- What it does: joins the rear carrying hoop of a portable forestry machine to its frame, one at each leg.
- Frame side: the rear edge of an 8 mm aluminium plate. The peg's axis is level, square to that edge, 1 mm above the plate's underside and 60 mm from the machine's middle.
- Hoop side: steel tube, 25 mm outside with a 1.5 mm wall. It has a cross hole for an M5 screw 14 mm from its end, and its far bend lies 184 mm behind the plate.
- The hoop must come off with a hand tool.
- Load: one person lifts half of 57.5 kg at the bend, so 141 N on each leg.
- Used outdoors in the wet. Yearly need: 80.

At the plate the lift makes 141 N × 184 mm = 26 N m. I want the tube to take that by contact along a plug, with the screw only stopping it from sliding off.

The peg is turned from 6061 bar, which welds to the aluminium plate. The plug is 21.6 mm across in the tube's 22 mm bore, so a painted hoop still slides on. It is 36 mm long, over one and a half diameters. Its section has 989 mm³, so it bends at 26 MPa.

The weak spot is the plate at the weld. A strip of it 8 mm thick and as wide as the collar has 267 mm³, so it bends at 97 MPa. Welding softens 6061-T6 to a yield of about 115 MPa, which leaves too little for a jerk. The frame is therefore solution treated and aged to T6 again after welding, which brings the plate back to about 240 MPa, 2.5 times the load.

A collar of 25 mm, 6 mm long, sits against the plate's edge. It keeps the end of the tube clear of the weld and matches the tube's outside.

The M5 thread runs across the plug 20 mm from the welded face, which is 14 mm from the collar. It is tapped after welding, so that it faces outward on each side. Both ends have 0.5 mm chamfers.

The part in CadQuery (millimetres):

```python
"""Hoop peg."""

import cadquery as cq

LEAD = 0.5  # lead-in chamfers
TUBE_D = 25
PEG_COLLAR, PEG_L, PEG_D, PEG_SCREW = 6, 36, 21.6, 14  # pegs inside the hoop

peg = (
    cq.Workplane("XY")
    .circle(TUBE_D / 2)
    .extrude(PEG_COLLAR)
    .faces(">Z")
    .workplane()
    .circle(PEG_D / 2)
    .extrude(PEG_L)
    .faces("<Z or >Z")
    .edges()
    .chamfer(LEAD)
)

screw_hole = (
    cq.Workplane("YZ", origin=(0, 0, PEG_COLLAR + PEG_SCREW))
    .circle(5 / 2)
    .extrude(TUBE_D, both=True)
)

result = peg.cut(screw_hole)
```
